In each fork of a pallet truck a rod passes the lift's thrust from a crank at the heel to the wheel arm near the tip.
- Pins: 842 mm apart. On each sits an eye whose mouth is 128 from its pin, tapped M20 × 1.5 and 30 deep. The crank's eye is left-handed, the arm's right-handed.
- Each eye is locked by a nut 6 mm thick.
- Thrust: 34 kN at rated load, 55 with the load off centre. Never pulled hard.
- A mechanic must level the fork tip with the rod in place. With one rod turned, the fork moves 4.1 times as far as the rod's length changes at its rollers, and 4.6 times at the tip beyond them.
- Room: 16 mm from the axis up to the fork's roof.
- 600 a year; floor dust and damp.

This is a strut, so buckling sets the diameter. A 30 mm bar over 842 mm buckles at π²EI/L² = 114 kN, twice the thrust. A 25 mm bar would buckle at 55, with nothing in hand. Thirty also just fits under the fork's roof.

The weakest section is the thread's relief, 17.7 across: 55 kN / 246 mm² = 224 MPa. With slight bow and pin friction I estimate 460, still to be tested. That calls for 42CrMo4, quenched and tempered to 30 HRC, with the relief rounded R1 so that it does not crack in the quench.

The rod is turned 634 long, with 24 mm of each 40 mm stud in its eye. Opposite threads make it a turnbuckle: a quarter turn changes the length by 0.75 mm and moves the tip by 3.5. Four flats, 24 across, give a spanner a grip at each quarter. Zinc keeps off rust.

The model, in CadQuery:

```python
"""Push rod. Its thread is left-handed at the crank (-z) and right-handed at the horn: a quarter turn by the flats moves the fork's tip by 3.5 mm."""

import math
import cadquery as cq


def sin(degrees):
    return math.sin(math.radians(degrees))


def cos(degrees):
    return math.cos(math.radians(degrees))


WHEELBASE = 1150
LEVER_AT = (181, 96)
CRANK = 37
CRANK_LEAN = 24
CRANK_AT = (LEVER_AT[0] - CRANK * sin(CRANK_LEAN), LEVER_AT[1] - CRANK * cos(CRANK_LEAN))
ROLLER_D = 80
ARM_LONG = 140
ARM_CRANK = 34
ARM_Z = 29
ARM_TILT = math.degrees(math.asin((ROLLER_D / 2 - ARM_Z) / ARM_LONG))
ARM_AT = (WHEELBASE - ARM_LONG * cos(ARM_TILT), ARM_Z)
HORN_AT = (ARM_AT[0] - ARM_CRANK * sin(ARM_TILT), ARM_Z + ARM_CRANK * cos(ARM_TILT))
ROD_SPAN = math.dist(CRANK_AT, HORN_AT)
ROD_D = 30
ROD_THREAD = 20
ROD_STUD = 40
ROD_ENGAGED = 24
ROD_NECK, RELIEF_WIDE, RELIEF_R = ROD_THREAD - 2.3, 3, 1  # the thread's relief is rounded for the quench
EYE_LONG = 128
ROD_LONG = ROD_SPAN - 2 * (EYE_LONG - ROD_ENGAGED)
ROD_FLATS, FLAT_LONG, FLAT_Z = 24, 16, ROD_LONG / 2 - ROD_STUD - 25


def turn(points):
    """Revolves corners (diameter, z) about z."""
    profile = cq.Workplane("XZ").polyline([(d / 2, z) for d, z in points]).close()
    return profile.revolve(360, (0, 0, 0), (0, 1, 0))


end = ROD_LONG / 2
shoulder = end - ROD_STUD
relief = [(ROD_NECK, shoulder), (ROD_NECK, shoulder + RELIEF_WIDE), (ROD_THREAD, shoulder + RELIEF_WIDE)]
half = [(ROD_D, shoulder - 1), (ROD_D - 2, shoulder), *relief, (ROD_THREAD, end - 1.2), (ROD_THREAD - 2.4, end), (0, end)]
rod = turn([(d, -z) for d, z in reversed(half)] + half)
rod = (
    rod.edges("%CIRCLE")
    .filter(lambda e: abs(e.radius() - ROD_NECK / 2) < 0.01)
    .fillet(RELIEF_R)
)

flats = (
    cq.Workplane("XY", origin=(0, 0, FLAT_Z - FLAT_LONG / 2))
    .circle(ROD_D)
    .rect(ROD_FLATS, ROD_FLATS)
    .extrude(FLAT_LONG)
)

result = rod.cut(flats)
```
